The toilet's base carries the bowl and a 1,300 N sitter, and leads waste to the tank. Datum: floor below the bowl's outlet; x right, y rear, z up, in mm.

Closet flange: centre y 8, 178 across, top z 6.4 to 11.1, M8 bolts at x ±76, 3 in pipe; a 19 thick foam ring seals it.

Flush ball: radius 90, 103 over its hubs, turns 74° rearward about z 116 on 18 journals with 2.5 O-rings.

Seal carrier: underside z 194, on a gasket pressed to 2; M6 bowl screws enter from below at x ±65, y −48 and 78.

Pedal axis: y 140, z 116, 24 journals. Its lever (x 74 to 84) points forward and stops at 24° up and 3.5° down, with 530 N at radius 77.

Water valve: screws at y 207 and 224, z 68 and 122, against x −16.

Return spring: 5 wire, its tang along x at y 159.5, z 28, ending at x 29.

Other screws, all 3.5: ball's left pivot at y 0, z 138, against x −65; shroud at y 12.5, z 80, against x ±65; front cover along y through x ±90, y −38, z 40.

Wet; 40,000 a year.

All bearings and most screw bosses lie along x, so I mould the base in glass-filled polypropylene with the tool split at x = 0. A core from above forms the waste way, and one from below the hollow underside.

That way is oblong, 104 wide where the ball hangs and 95 to the rear, which leaves the dome 5 mm. Below z 88 it funnels into a 71 outlet. Its walls are 3 to 3.5, and 2.5 in the spigot below the plate.

The plate's underside is at z 21, so the foam is squeezed to between 14.6 and 9.9 on any flange. As the plate then stands clear of the flange, gussets 12.5 to each side of the bolts carry their pull into the funnel and a ring on the floor.

Cross ribs near the bowl screws support the top flange, and 13 mm holes in the plate let a driver reach them. A lip and four pads, 2 high, limit the gasket's squeeze. The rear rib is notched to the lever's sweep, so it stops the lever both ways; a level rib braces the lower stop.

The part in CadQuery (millimetres):

```python
"""Pedestal."""

from math import acos, asin, atan2, cos, degrees, hypot, radians, sin, sqrt, tan
import cadquery as cq

WALL, SHELL, PLAY = 3.5, 3, 0.3  # loaded mouldings, covers, running fits
DRAFT, FINE = 1, 0.6  # degrees: walls; ribs and bores
FALL = tan(radians(FINE))
HARD_PILOT = 3
CLEAR = 3.9
BOSS = 9
X, Z = cq.Vector(1, 0, 0), cq.Vector(0, 0, 1)
SIDES = (-1, 1)
AXIS_Z = 116
BALL_TURN = 74
GLAND_X = 56
BEARING_X = 65
JOURNAL_D = 18
GLAND_D = 22
EAR = 22
CHAMBER_HALF, CHAMBER_R, CHAMBER_SHIFT, FUNNEL_Z = 52, 95, 23, 88
OUTLET_D, SPIGOT_D = 71, 76  # enters a 3 in closet flange
SEAL_Z = 198
GASKET_GAP = 2
PAD_D = 14
CARRIER_T = 4
CARRIER_Z = SEAL_Z - CARRIER_T
FLANGE_Z, FLANGE_T, FLANGE_HALF = CARRIER_Z - GASKET_GAP, 4.2, 80
FIXINGS = [(s * 65, y) for s in SIDES for y in (-48, 78)]
FIXING_HOLE, DRIVER_HOLE = 7, 13
PLATE_R, PLATE_L, PLATE_Z, PLATE_UNDER = 108, 110, 25, 21
BOLT_X = 76
CLOSET_H = 12.5
CLOSET_ROOM = 183
DRAIN_Y = 8  # the closet flange's middle, for a wall 11 in (279) behind it
NUT_PAD_D = 20
NUT_Z = PLATE_Z - (BOLT_X - NUT_PAD_D / 2 + 1.5) * FALL
RIB_FRONT, RIB_REAR, BRACE_Z = -38, 64, 86
GUSSET_Y, GUSSET_END, GUSSET_Z, GUSSET_SLOPE = 12.5, 100, 47, 8  # on both sides of each floor nut, under the shroud's edge
PIVOT_Y = 140
TUBE_D = 32
TUBE_BORE = 24.3
LEVER_L = 118
LEVER_REST = 24
PIN_Y, PIN_Z = PIVOT_Y - LEVER_L * cos(radians(LEVER_REST)), LEVER_L * sin(radians(LEVER_REST))  # from the ball's axis
CRANK_REST = degrees(atan2(PIN_Z, PIN_Y))
SLOT_T = 8
CRANK_END = CRANK_REST - BALL_TURN
LEVER_END = degrees(asin(PIVOT_Y / LEVER_L * sin(radians(CRANK_END)))) - CRANK_END
STROKE = LEVER_REST - LEVER_END
LEVER_X = BEARING_X + SLOT_T + 1
LEVER_T = 10
LEVER_R = 14.5
LEVER_TIP = 9
HEEL, HEEL_ANGLE, HEEL_R = 77, 7.5, 12  # it lands on the lower stop
STOP_X = LEVER_X + LEVER_T + 1
CAM_X, CAM_T, CAM_R, CAM_THROW, CAM_GAP, END_PLAY = -16, 4, 15, 22, 1.3, 0.7
WIRE = 5
COIL_R = 19.5
COIL_PITCH = 5.6
COILS = 3
ARM_SLOPE = 7
TANG_R = 10
TANG_Z = PLATE_Z + 3
COIL_TURN = COILS * 360 + 90 + ARM_SLOPE
SPRING_X = LEVER_X - 0.5 - WIRE / 2 - COIL_PITCH * COIL_TURN / 360
COIL_STOP = SPRING_X - WIRE / 2 - 0.5
STEM_TIP = -46
VALVE_L = 29
VALVE_EAR = 27
EAR_ROWS = (5, 22)
VALVE_X, VALVE_Y, VALVE_Z = CAM_X - CAM_T / 2, PIVOT_Y + CAM_R + CAM_GAP - STEM_TIP, AXIS_Z - CAM_THROW + 1
VALVE_SCREWS = [(VALVE_Y + row, VALVE_Z + s * VALVE_EAR) for row in EAR_ROWS for s in SIDES]
SPINE_END = VALVE_Y + VALVE_L
COVER_X = 90
COVER_Z = 40
STUB_Y = 12.5
STUB_Z = 80
STUB_D = 13


def post(at, way, d, length, draft=FINE):
    """A round boss or cored hole, d across at its root, that narrows along way."""
    if not draft:
        return cq.Solid.makeCylinder(d / 2, length, cq.Vector(at), way)
    return cq.Solid.makeCone(d / 2, d / 2 - length * tan(radians(draft)), length, cq.Vector(at), way)


def prism(plane, points, length):
    """Extrudes a polygon both ways from the plane."""
    return cq.Workplane(plane).polyline(points).close().extrude(length, both=True)


def polar(r, angle, centre=(0, 0)):
    return centre[0] + r * cos(radians(angle)), centre[1] + r * sin(radians(angle))


def link(a, ra, b, rb):
    """Two circles and the tangents between them, cut through the rear rib's end."""
    dx, dy = b[0] - a[0], b[1] - a[1]
    heading, lean = degrees(atan2(dy, dx)), degrees(acos((ra - rb) / hypot(dx, dy)))
    return (
        cq.Workplane("YZ", origin=(CHAMBER_HALF + 8, PIVOT_Y, AXIS_Z))
        .moveTo(*polar(ra, heading + lean, a))
        .threePointArc(polar(ra, heading + 180, a), polar(ra, heading - lean, a))
        .lineTo(*polar(rb, heading - lean, b))
        .threePointArc(polar(rb, heading, b), polar(rb, heading + lean, b))
        .close()
        .extrude(30)
    )


def rib_half(x):
    return 2 - abs(x) * FALL


def oblong(z, grow):
    """The waste chamber from above."""
    r, half = CHAMBER_R + grow, CHAMBER_HALF + grow
    reach = sqrt(r ** 2 - half ** 2)
    outline = (
        cq.Workplane("XY", origin=(0, 0, z))
        .moveTo(half, CHAMBER_SHIFT - reach)
        .lineTo(half, reach)
        .threePointArc((0, r), (-half, reach))
        .lineTo(-half, CHAMBER_SHIFT - reach)
        .threePointArc((0, CHAMBER_SHIFT - r), (half, CHAMBER_SHIFT - reach))
        .close()
        .val()
    )
    face = cq.Face.makeFromWires(outline)
    return face.fillet2D(12 + grow, face.Vertices()).outerWire()


def chamber(grow, top):
    """The waste passage, or a body that much larger: oblong above, then a funnel into the outlet."""
    wide = oblong(FUNNEL_Z - grow / 4, grow)

    def inward(p):
        return cq.Vector(p.x, p.y, 0).normalized() * (OUTLET_D / 2 + min(grow, SHELL)) + cq.Vector(0, DRAIN_Y, PLATE_Z - grow / 4)

    narrow = cq.Wire.assembleEdges(
        [cq.Edge.makeThreePointArc(*[inward(e.positionAt(t)) for t in (0, 0.5, 1)]) for e in wide.Edges()]
    )
    funnel = cq.Solid.makeLoft([narrow, wide], True)
    return cq.Workplane(obj=funnel).union(cq.Solid.makeLoft([wide, oblong(top, grow + 1.1)]))


def flange():
    """The flange's outline, extruded up from its underside."""
    reach = sqrt(100 ** 2 - FLANGE_HALF ** 2)
    front, rear = 8 - reach, 22 + reach
    return (
        cq.Workplane("XY", origin=(0, 0, FLANGE_Z - FLANGE_T))
        .moveTo(FLANGE_HALF, front)
        .lineTo(FLANGE_HALF, rear)
        .threePointArc((0, 122), (-FLANGE_HALF, rear))
        .lineTo(-FLANGE_HALF, front)
        .threePointArc((0, -92), (FLANGE_HALF, front))
        .close()
        .extrude(FLANGE_T)
        .edges("|Z")
        .fillet(16)
    )


def plate_plan(inset=0):
    d = 2 * (PLATE_R - inset)
    return cq.Workplane("XY").center(0, PLATE_L / 2).slot2D(PLATE_L + d, d, 90)


def cross_rib(y, x0, x1, top, bottom=PLATE_Z - 2, more=0):
    """A rib across the pedestal that thins toward both ends."""
    edge = [(x, rib_half(x) + more) for x in sorted({x0, max(x0, 0), x1})]
    section = cq.Workplane("XY", origin=(0, y, bottom)).polyline([(x, -t) for x, t in edge] + edge[::-1]).close()
    return section.extrude(top - bottom)


def level_rib(z, x0, x1, y0, y1):
    """A flat rib that thins toward its outer end."""
    edge = [(x, rib_half(x)) for x in (x0, x1)]
    points = [(x, z - t) for x, t in edge] + [(x, z + t) for x, t in edge[::-1]]
    return cq.Workplane("XZ", origin=(0, y1, 0)).polyline(points).close().extrude(y1 - y0)


def lever_links(angle):
    root, tip, heel = ((0, 0), LEVER_R), (polar(LEVER_L, 180 - angle), LEVER_TIP), (polar(HEEL, 180 - angle + HEEL_ANGLE), HEEL_R)
    return [link(*root, *tip), link(*root, *heel), link(*heel, *tip)]


def make_pedestal():
    fall = 120 * FALL
    base = plate_plan().extrude(PLATE_Z)
    base = base.cut(prism("XZ", [(-120, PLATE_Z - fall), (0, PLATE_Z), (120, PLATE_Z - fall), (120, 30), (-120, 30)], 300))

    # the underside, with a ring round the closet flange
    under = plate_plan(SHELL).extrude(PLATE_UNDER, taper=DRAFT)
    under = under.cut(post((0, DRAIN_Y, PLATE_UNDER), -Z, CLOSET_ROOM + 5, PLATE_UNDER, DRAFT))
    under = under.union(post((0, DRAIN_Y, 0), Z, CLOSET_ROOM, PLATE_UNDER, DRAFT))
    for x, y in FIXINGS:  # the bowl's screws are driven straight up through the plate
        under = under.union(post((x, y, 0), Z, DRIVER_HOLE + 6, PLATE_UNDER, DRAFT))
        under = under.union(post((x, y, PLATE_UNDER), Z, DRIVER_HOLE, PLATE_Z - PLATE_UNDER))
    base = base.cut(under)
    base = base.union(post((0, DRAIN_Y, PLATE_UNDER), -Z, SPIGOT_D, PLATE_UNDER - 2))

    # the flange under the bowl
    low = FLANGE_Z - FLANGE_T
    base = base.union(
        flange().cut(prism("XZ", [(-120, low + fall), (0, low), (120, low + fall), (120, low - 5), (-120, low - 5)], 300))
    )

    # the rear rib, whose notch stops the lever both ways
    rear = cross_rib(RIB_REAR, -FLANGE_HALF, STOP_X, FLANGE_Z - 2)
    rear = rear.union(cross_rib(RIB_REAR, 30, STOP_X, FLANGE_Z - 2, BRACE_Z, more=0.9))
    for angle in (LEVER_REST, LEVER_REST - STROKE / 2, LEVER_END):
        for part in lever_links(angle):
            rear = rear.cut(part)
    base = base.union(rear)

    # gussets carry the floor nuts' pull to the funnel and the ring
    tip = GUSSET_Z - GUSSET_END * tan(radians(GUSSET_SLOPE))
    roof = prism("XZ", [(-GUSSET_END, 0), (GUSSET_END, 0), (GUSSET_END, tip), (0, GUSSET_Z), (-GUSSET_END, tip)], PLATE_R)
    for s in SIDES:
        gusset = cross_rib(DRAIN_Y + s * GUSSET_Y, -GUSSET_END, GUSSET_END, GUSSET_Z, more=0.6)
        base = base.union(gusset.intersect(roof))

    base = base.union(cross_rib(RIB_FRONT, 2 - FLANGE_HALF, FLANGE_HALF - 2, FLANGE_Z - 2, more=-0.1))
    base = base.union(cross_rib(RIB_FRONT, -COVER_X - 4, COVER_X + 4, COVER_Z + 6, more=-0.1))  # the lugs for the cover
    base = base.union(cross_rib(PIVOT_Y, 0, COIL_STOP, AXIS_Z))
    spine = [(RIB_REAR + 14, PLATE_Z - 2), (200, PLATE_Z - 2), (SPINE_END, VALVE_Z - VALVE_EAR - 8), (SPINE_END, VALVE_Z + VALVE_EAR + 8),
             (PIVOT_Y + 20, AXIS_Z + 30), (110, FLANGE_Z - 2), (RIB_REAR + 14, FLANGE_Z - 2)]
    base = base.union(prism("YZ", spine, WALL / 2))
    base = base.union(level_rib(AXIS_Z, 0, COIL_STOP, RIB_REAR + 6, PIVOT_Y))
    base = base.union(level_rib(BRACE_Z, CHAMBER_HALF - 12, STOP_X, RIB_REAR - 12, RIB_REAR + 6))  # it braces the lower stop
    base = base.union(post((0, PIVOT_Y + COIL_R, TANG_Z), X, WIRE + 7, SPRING_X - TANG_R - 1))  # the socket for the return spring's tang
    base = base.cut(post((WALL / 2, PIVOT_Y + COIL_R, TANG_Z), X, WIRE, SPRING_X - TANG_R, -FINE))
    for s in SIDES:  # these take the cam's thrust on the valve
        base = base.union(level_rib(VALVE_Z + s * (VALVE_EAR - 5), 0, 16, PIVOT_Y, SPINE_END - 2))
    base = base.union(chamber(WALL, FLANGE_Z - 1))
    for way, end in ((X, LEVER_X - PLAY), (-X, -CAM_X - END_PLAY)):  # the tube that carries lever and cam
        base = base.union(post((0, PIVOT_Y, AXIS_Z), way, TUBE_D, end))
        base = base.cut(post((0, PIVOT_Y, AXIS_Z), way, TUBE_BORE, end, -FINE))
    for s in SIDES:  # bosses for pivot, shroud and floor bolt
        base = base.union(post((s * 45, 0, AXIS_Z), X * s, GLAND_D + 2 * WALL, BEARING_X - 45))
        base = base.union(post((s * 40, STUB_Y, STUB_Z), X * s, STUB_D - 2, BEARING_X - 40))
        base = base.union(post((s * BOLT_X, DRAIN_Y, NUT_Z), -Z, NUT_PAD_D, 2, 0))
        base = base.union(post((s * BOLT_X, DRAIN_Y, PLATE_UNDER), -Z, 17, PLATE_UNDER - CLOSET_H))
    for y, z in VALVE_SCREWS:
        base = base.union(post((0, y, z), -X, BOSS, -VALVE_X - WALL / 2))
        base = base.cut(post((WALL / 2, y, z), -X, HARD_PILOT, 20, 0))
    base = base.union(post((-45, 0, AXIS_Z + EAR), -X, BOSS, BEARING_X - 45))

    # a lip and four pads bear the carrier and limit the gasket's squeeze
    base = base.union(cq.Solid.extrudeLinear(oblong(FLANGE_Z, 3), [], Z * GASKET_GAP))
    for x, y in FIXINGS:
        base = base.union(post((x, y, FLANGE_Z), Z, PAD_D, GASKET_GAP, 0))
        base = base.cut(post((x, y, CARRIER_Z), -Z, FIXING_HOLE, GASKET_GAP + FLANGE_T))
    base = base.cut(chamber(0, CARRIER_Z))
    base = base.cut(post((0, DRAIN_Y, PLATE_Z), -Z, OUTLET_D, PLATE_Z))
    for s in SIDES:  # glands with their lead-ins, bearings, screw holes, and slots for the cover's screws
        base = base.cut(post((s * BEARING_X, 0, AXIS_Z), X * -s, GLAND_D, BEARING_X - GLAND_X, 0))
        base = base.cut(post((s * BEARING_X, 0, AXIS_Z), X * -s, GLAND_D + 1.2, 2, 20))
        base = base.cut(post((s * BEARING_X, 0, AXIS_Z), X * -s, JOURNAL_D + PLAY, 15, 0))
        base = base.cut(post((s * BEARING_X, STUB_Y, STUB_Z), X * -s, HARD_PILOT, 10.5, 0))
        base = base.cut(post((s * BOLT_X, DRAIN_Y, CLOSET_H), Z, 9.5, 16))
        base = base.cut(cq.Workplane("XY", origin=(s * (COVER_X + 5), RIB_FRONT, COVER_Z)).box(10 + CLEAR, 6, CLEAR))
    return base.cut(post((-BEARING_X, 0, AXIS_Z + EAR), X, HARD_PILOT, 10.5, 0))


result = make_pedestal()
```
